- Stiffens a 6 mm steel plate at the back of a simulator's moving frame, where two legs are bolted on, and ties that spot to the frame's tubes.
- Datum: the line through the two leg screws, M12, 76 mm apart. Their 25.4 mm washers bear on this part.
- A tube 50 mm in diameter runs down each side. At the datum the tubes' centre lines are 120 mm from the middle, and they spread by 0.2 mm per millimetre downward. They end 11 mm above the datum. Their axes lie 2 mm behind the plate's inner face.
- Seat-belt anchors sit on the same face, from 42 mm above the datum upward.
- Each leg pulls with up to 3.85 kN, nearly along the plate, 76 mm out from its far face.
- All neighbours are weldable steel. 40 a year.

Acting 76 mm off the plate, each leg puts up to 3.85 · 0.076 = 0.29 kN m into it. A 6 mm sheet alone would flex at every stroke. I add 10 mm of S235, laser cut and flat, welded to the sheet and to both tubes, so the bending runs into the tubes and not round the screw holes.

The side edges follow the spreading tubes with 0.05 mm of gap, tight enough to weld without filler strips. As the tubes' axes lie 2 mm behind the sheet, the doubler meets them near their widest point.

It is 118 mm high, 224 mm wide at the bottom and 160 mm at the top. The upper corners slope in above the tubes' ends, and the top edge stops 10 mm below the belt anchors. Two 13 mm holes pass the leg screws.

CAD program (build123d, mm):

```python
"""Back doubler. The origin lies midway between the tubes, 35.7 mm above the line through the leg screws, on the face that carries their washers; y runs up the plate, and z toward it."""

import math
from collections import namedtuple
from functools import cache, cached_property
from build123d import *

CORNERS = (-90, 30, 150)  # azimuths of the base's corners
SIDES = (-30, 90, 210)  # azimuths of its long sides, and of the three upper nodes
FRONT, RIGHT, REAR, LEFT = CORNERS[0], *SIDES
BEND_RADIUS = {1.5: 1.5, 2: 2, 3: 4, 4: 5, 5: 6.5, 6: 9, 8: 12}  # inside, by thickness
CLEAR = {3: 3.4, 4: 4.5, 5: 5.5, 6: 6.6, 8: 9, 12: 13}  # clearance holes, by thread
TUBE_D = 50
LOWER_Q, LOWER_T, LOWER_Z = 840, 85, 138
UPPER_Q, UPPER_T, UPPER_Z = 640, 38, 1128
SLOPE, SLOPE_Q, SLOPE_Z, PLATE_T = 28, 590, 1195, 6
DOUBLER_T, DOUBLER_V = 10, (-4, -122)  # it ties the seats of the leg screws to both side tubes
SIDE_TUBE_T = 118
SIDE_TUBE_V = -25
SIDE_TUBE_SPREAD = 0.2
UP = Vector(0, 0, 1)


def sin(degrees):
    return math.sin(math.radians(degrees))


def cos(degrees):
    return math.cos(math.radians(degrees))


def tan(degrees):
    return math.tan(math.radians(degrees))


def polar(q, t, z, azimuth):
    return Vector(q * cos(azimuth) - t * sin(azimuth), q * sin(azimuth) + t * cos(azimuth), z)


def slope(azimuth):
    """The outer face of a node's sloping plate; its x is t and its y is v."""
    return Plane(polar(SLOPE_Q, 0, SLOPE_Z, azimuth), x_dir=polar(0, 1, 0, azimuth), z_dir=polar(cos(SLOPE), 0, -sin(SLOPE), azimuth))


def spot(point, way=UP, x_dir=None):
    return Plane(point, x_dir=x_dir, z_dir=way).location


def across(v):
    return Vector(-v.X, v.Y, v.Z)


def flipped(points):
    return [across(p) if isinstance(p, Vector) else (-p[0], p[1]) for p in points]


def both(points):
    """The points, and their mirror images in the opposite order: half an outline gives the whole."""
    return list(points) + flipped(points)[::-1]


Leg = namedtuple("Leg", "lower upper way frame hub node_pin")


def hexapod():
    """Each base corner sends a leg to each of the two nearest nodes."""
    for azimuth in CORNERS:
        for hand in (1, -1):
            node = azimuth + 60 * hand
            lower, upper = polar(LOWER_Q, LOWER_T * hand, LOWER_Z, azimuth), polar(UPPER_Q, -UPPER_T * hand, UPPER_Z, node)
            way, hub = (upper - lower).normalized(), -slope(node).z_dir
            yield Leg(lower, upper, way, Plane(lower, x_dir=way.cross(UP), z_dir=way), hub, way.cross(hub).normalized())


LEGS = list(hexapod())
_, NODE_V, NODE_OUT = slope(RIGHT).to_local_coords(LEGS[0].upper)


def polygon(points, radius=0, coves=()):
    """A closed outline, its corners rounded. coves: (corner, radius) for single corners."""
    area = sum(a[0] * b[1] - b[0] * a[1] for a, b in zip(points, [*points[1:], points[0]]))
    with BuildSketch() as sketch:
        Polygon(*(points if area > 0 else points[::-1]), align=None)
        if radius:
            fillet(sketch.vertices(), radius)
        for point, cove in coves:
            fillet(sketch.vertices().sort_by_distance((*point, 0))[0], cove)
    return sketch.sketch


class Wall(namedtuple("Wall", "plane outline windows holes slots radius window_radius coves", defaults=((), (), (), 0, 3, ()))):
    """A flat wall with its cut-outs. The metal lies on the plane's +z side. holes: (diameter, points); slots: (width, pairs of points)."""

    def flat(self, points):
        return [tuple(self.plane.to_local_coords(p))[:2] if isinstance(p, Vector) else p for p in points]

    def face(self):
        with BuildSketch() as sketch:
            add(polygon(self.flat(self.outline), self.radius, self.coves))
            if self.windows:
                add([polygon(self.flat(window), self.window_radius).face() for window in self.windows], mode=Mode.SUBTRACT)
            for diameter, points in self.holes:
                with Locations(*self.flat(points)):
                    Circle(diameter / 2, mode=Mode.SUBTRACT)
            for width, pairs in self.slots:
                for a, b in map(self.flat, pairs):
                    SlotCenterPoint(((a[0] + b[0]) / 2, (a[1] + b[1]) / 2), b, width, mode=Mode.SUBTRACT)
        return sketch.sketch.face()


Bend = namedtuple("Bend", "parent child start along onward inward angle spans")


class Sheet:
    """A piece of sheet metal: a first wall, and flanges bent from it. It is built in the first wall's own frame; place is where that stands."""

    def __init__(self, thickness, first):
        self.thickness, self.radius, self.plane = thickness, BEND_RADIUS.get(thickness), first.plane
        self.place, self.first, self.flanges, self.drilled = first.plane.location, first, [], []

    def flange(self, wall, parent=0, relief=False):
        """Bends a wall from another, along the line where their planes meet. With relief the other wall runs on beside the bend."""
        self.flanges.append((wall, parent, relief))
        return len(self.flanges)

    def middle(self, wall):
        return wall.face().moved(self.place.inverse() * wall.plane.offset(self.thickness / 2).location)

    @cached_property
    def formed(self):
        """The walls' middle faces, cut back to where the bends begin, and the bends."""
        walls = [self.middle(self.first)]
        return walls, [self.bend(walls, *flange) for flange in self.flanges]

    def bend(self, walls, wall, parent, relief):
        faces = [walls[parent], self.middle(wall)]
        normals, centres = [f.normal_at() for f in faces], [f.center() for f in faces]
        along = normals[0].cross(normals[1]).normalized()
        toward = along.cross(normals[0])
        line = centres[0] + toward * ((centres[1] - centres[0]).dot(normals[1]) / toward.dot(normals[1]))
        ways = [along.cross(n) * math.copysign(1, along.cross(n).dot(c - line)) for n, c in zip(normals, centres)]
        angle = (-ways[0]).get_angle(ways[1])
        inward = (ways[1] - ways[0] * ways[1].dot(ways[0])).normalized()
        along = inward.cross(ways[0])
        starts = [line + way * ((self.radius + self.thickness / 2) * tan(angle / 2)) for way in ways]

        def strip(k, a, b, deep, back=0):
            return Face(Wire.make_polygon([starts[k] + along * s - ways[k] * d for s, d in ((a, -back), (b, -back), (b, deep), (a, deep))]))

        def chords(k):
            cut = faces[k].intersect(Edge.make_line(starts[k] - along * 2000, starts[k] + along * 2000))
            return [sorted((Vector(v) - line).dot(along) for v in edge.vertices()) for edge in ShapeList(cut).edges()]

        spans = sorted((max(a, c), min(b, d)) for a, b in chords(0) for c, d in chords(1) if min(b, d) - max(a, c) > 1)
        gap = self.thickness
        cuts = [strip(0, -2000, 2000, 200)]
        if relief:
            cuts = [cut for a, b in spans for cut in (strip(0, a, b, 60), strip(0, a - gap, a, 60, gap / 2), strip(0, b, b + gap, 60, gap / 2))]
        walls[parent] = faces[0].cut(*cuts).faces().sort_by(SortBy.AREA)[-1]
        walls.append(faces[1].cut(strip(1, -2000, 2000, 200)).face())
        return Bend(parent, len(walls) - 1, starts[0], along, -ways[0], inward, angle, spans)

    def drill(self, points, way, diameter, countersink=0):
        """Holes that are drilled after cutting and bending: tapped, countersunk, or to a close size. The points lie on the face where the drill enters."""
        for point in points:
            at = self.plane.to_local_coords(point)
            self.drilled.append((at, self.plane.to_local_coords(point + way) - at, diameter, countersink))
        return self

    def solid(self):
        half, (walls, bends) = self.thickness / 2, self.formed
        with BuildPart() as part:
            for face in walls:
                extrude(face.translate(face.normal_at() * -half), self.thickness, dir=face.normal_at())
            for bend in bends:
                axis = Axis(bend.start + bend.inward * (self.radius + half), bend.along)
                for a, b in bend.spans:
                    section = [bend.start + bend.along * s + bend.inward * d for s, d in ((a, -half), (b, -half), (b, half), (a, half))]
                    revolve(Face(Wire.make_polygon(section)), axis, bend.angle)
            for diameter, countersink in {hole[2:] for hole in self.drilled}:
                with Locations(*[spot(at, -way) for at, way, *size in self.drilled if size == [diameter, countersink]]):
                    if countersink:
                        CounterSinkHole(diameter / 2, countersink / 2, self.thickness + 0.5, 90)
                    else:
                        Hole(diameter / 2, self.thickness + 0.5)
        return part.part


def tube_t(v):
    return SIDE_TUBE_T + (SIDE_TUBE_V - v) * SIDE_TUBE_SPREAD


def tube_edge(v, gap=0.05):
    """The point of a sloping plate's edge beside the side tube."""
    return tube_t(v) - TUBE_D / 2 * math.hypot(1, SIDE_TUBE_SPREAD) - gap, v


NODES = both([(UPPER_T, NODE_V)])


@cache
def back_doubler():
    top, bottom = DOUBLER_V
    outline = both([tube_edge(bottom), tube_edge(SIDE_TUBE_V), (80, top)])
    return Sheet(DOUBLER_T, Wall(slope(REAR).offset(-PLATE_T - DOUBLER_T), outline, holes=[(CLEAR[12], NODES)]))


result = back_doubler().solid()
```
